Two square metal tubes stick out at the front and back of a small aircraft, at the height of people's hands when they carry it. Their sawn ends need covers.

The tube is 6 mm square outside, with 0.5 mm corner radii and a 1 mm wall. Measured from its end, a plate's shoulder lies 16 mm in, and the edge of the same plate runs alongside, 5.5 mm to one side of the tube's axis and 3 mm below it. The cover must stay on through vibration and rough handling, yet come off by hand, because the tube has to slide out for service.

There are four on each craft, so 8,000 a year. Outdoor use.

A soft cover both blunts the end and holds itself on, so this is a push-on cap in thermoplastic elastomer. It needs no glue or screw, and pulls off by hand.

The square pocket is 5.6 mm wide for the 6 mm tube. That 0.4 mm of stretch is the grip. It runs 14.5 mm deep, which gives plenty of hold and stops 1.5 mm short of the plate's shoulder.

The outside is round, 10.6 mm across at the mouth and 10 mm toward the tip. The taper helps it leave the mould, and the mouth, once stretched, still clears the plate's edge by about 0.8 mm. That leaves at least 1.2 mm of rubber at the pocket's corners. The end is 2.5 mm thick, so that the sawn edge doesn't cut through, and its rim is rounded to 2.5 mm.

Injection moulding suits the number, with the gate at the mouth's edge.

The part in FreeCAD (millimetres):

```python
"""Rail cap, from the middle of its mouth, with the tip up. The tube's end comes to Z = 14.5."""

import FreeCAD as App
import Part
from FreeCAD import Vector

CAP_END = 2.5  # floor of the push-on caps
CAP_GRIP = 0.4  # they stretch by this much
RAIL_W, RAIL_EDGE_R = 6, 0.5
RAIL_CAP_D, RAIL_CAP_L = 10, 17


def rail_cap_skin():
    skin = Part.makeCone(RAIL_CAP_D / 2 + 0.3, RAIL_CAP_D / 2, RAIL_CAP_L)
    tip = [e for e in skin.Edges if e.CenterOfMass.z > RAIL_CAP_L - 0.01]
    return skin.makeFillet(2.5, tip)


skin = rail_cap_skin()
w = RAIL_W - CAP_GRIP
pocket = Part.makeBox(w, w, RAIL_CAP_L - CAP_END, Vector(-w / 2, -w / 2, 0))
pocket = pocket.makeFillet(RAIL_EDGE_R, [e for e in pocket.Edges if e.BoundBox.ZLength > 1])
cap = skin.cut(pocket)

result = cap
Part.show(result)
```
